A sensing fin on a pool robot turns on a 4 mm steel pin that is held at one end only, 31 mm from the middle of the fin's hub. Clicking the fin in, or knocking it, pushes the hub down with up to 100 N. Something below must take that push before the pin bends.

- The hub is a cylinder of 5.6 mm radius and 14 mm long. Its axis lies 10 mm above the underside of the pocket's floor and must turn freely. At the pin's free end its bore is 4.72 mm wide, which leaves 0.36 mm of play all round.
- The floor has an opening below the hub, 18 mm along the axis and 12.8 mm across it.
- Two bosses for 3.5 mm screws end flush with that underside, 25 mm either side of the hub, across its axis.
- A foam float begins 19 mm below the underside.
- Chlorinated water; 30,000 a year, fitted from below.

Left to the pin alone, 100 N at 31 mm would bend it with about 490 MPa. This part is therefore a small bridge between the two bosses, with a pad that reaches up through the opening.

The pad is 11 × 10 mm and ends 0.5 mm below the hub. The fin swings without touching it. A push first takes up the hub's 0.36 mm of play on the pin. The pin and its ABS mount then have to give only 0.14 mm to close the gap. In a rigid mount that would load the pin with about 35 N and 170 MPa; as the mount gives too, it is less. From there the pad takes most of what is added.

The bridge is a channel 62 mm long, 14 wide and 8 deep, open downward. Its weakest place is beside the pad: 50 N at 20 mm from a screw gives about 18 MPa, well within what ABS bears in a short knock. A flat strip of the same width would have to be about 5 mm thick for the same stress.

Walls are 2 to 2.5 mm, and the pad is hollow too, so nothing sinks in moulding. The core forms channel, pad and the 3.9 mm screw holes in one straight pull. The push presses on the screws' heads, and they hold the bridge up.

The model, in build123d:

```python
"""Fin keeper, in the robot's coordinates: z is up, the hub's axis runs along x at z = 146, and the underside of the pocket's floor is at z = 136.
Its pad stands just under the hub, and takes a knock on the fin off the pin."""

import math
from build123d import *

WALL = 2.5
DRAFT = 1.0
CLEAR_D = 3.9
SIDES = (1, -1)
FIN_X = 87.5
FIN_PIVOT_Z = 146
POCKET_Z = (138, 168)
POCKET_WALL = 2
KEEPER, KEEPER_Z, KEEPER_SCREW_Y, KEEPER_PAD, KEEPER_GAP = (14, 62, 8), POCKET_Z[0] - POCKET_WALL, 25, (11, 10), 0.5  # a channel under the pocket's floor
ROCKER_FOOT_R = 5.6


def lean(height, angle=DRAFT):
    return height * math.tan(math.radians(angle))


def under(z, x=0, y=0):
    return Plane((x, y, z), x_dir=(1, 0, 0), z_dir=(0, 0, -1))


def outline(corners, plane=Plane.XY):
    """A sketch through the corners; a third number rounds that corner."""
    with BuildSketch(plane) as sketch:
        Polygon(*[c[:2] for c in corners], align=None)
        for c in corners:
            if len(c) > 2:
                fillet(sketch.vertices().sort_by_distance((*c[:2], 0))[0], c[2])
    return sketch.sketch


def quartered(corners):
    """The whole outline from its first quarter, given from the y axis to the x axis."""
    half = corners + [(c[0], -c[1], *c[2:]) for c in corners[::-1] if c[1]]
    return half + [(-c[0], *c[1:]) for c in half[::-1] if c[0]]


def lathe(corners, plane=Plane.XY, mode=Mode.ADD, arc=360):
    """Revolves (radius, height) corners about the plane's normal."""
    section = outline(corners, Plane(plane.origin, x_dir=plane.x_dir, z_dir=-plane.y_dir))
    return revolve(section, Axis(plane.origin, plane.z_dir), arc, mode=mode)


def post(plane, d, height, mode=Mode.ADD, draft=DRAFT):
    """A round boss or hole of diameter d at the plane; it narrows by the draft."""
    return lathe([(0, 0), (d / 2, 0), (d / 2 - lean(height, draft), height), (0, height)], plane, mode)


def block(plane, width, depth, height, mode=Mode.ADD, draft=DRAFT, corner=0):
    """A rib, pad or pocket of width x depth at the plane; it narrows by the draft."""
    ends = []
    for rise in (0, height):
        less = lean(rise, draft)
        rounding = [corner - less] if corner else []
        ends.append(outline(quartered([(width / 2 - less, depth / 2 - less, *rounding)]), plane.offset(rise)))
    return loft(ends, ruled=True, mode=mode)


def keeper_hollow():
    """The inside of the keeper's channel and of its pad."""
    top = FIN_PIVOT_Z - ROCKER_FOOT_R - KEEPER_GAP
    with BuildPart() as hollow:
        block(under(KEEPER_Z - WALL, FIN_X), KEEPER[0] - 4, KEEPER[1] - 4, KEEPER[2] - WALL, draft=-DRAFT, corner=2)
        block(under(top - 2, FIN_X), KEEPER_PAD[0] - 4, KEEPER_PAD[1] - 4, top - KEEPER_Z + WALL - 2, draft=-DRAFT, corner=1)
    return hollow.part


top = FIN_PIVOT_Z - ROCKER_FOOT_R - KEEPER_GAP
with BuildPart() as keeper:
    block(under(KEEPER_Z, FIN_X), *KEEPER, draft=-DRAFT, corner=4)
    block(under(top, FIN_X), *KEEPER_PAD, top - KEEPER_Z, draft=-DRAFT, corner=2)
    add(keeper_hollow(), mode=Mode.SUBTRACT)
    for t in SIDES:
        post(under(KEEPER_Z, FIN_X, t * KEEPER_SCREW_Y), CLEAR_D, WALL, Mode.SUBTRACT, -DRAFT)

result = keeper.part
```
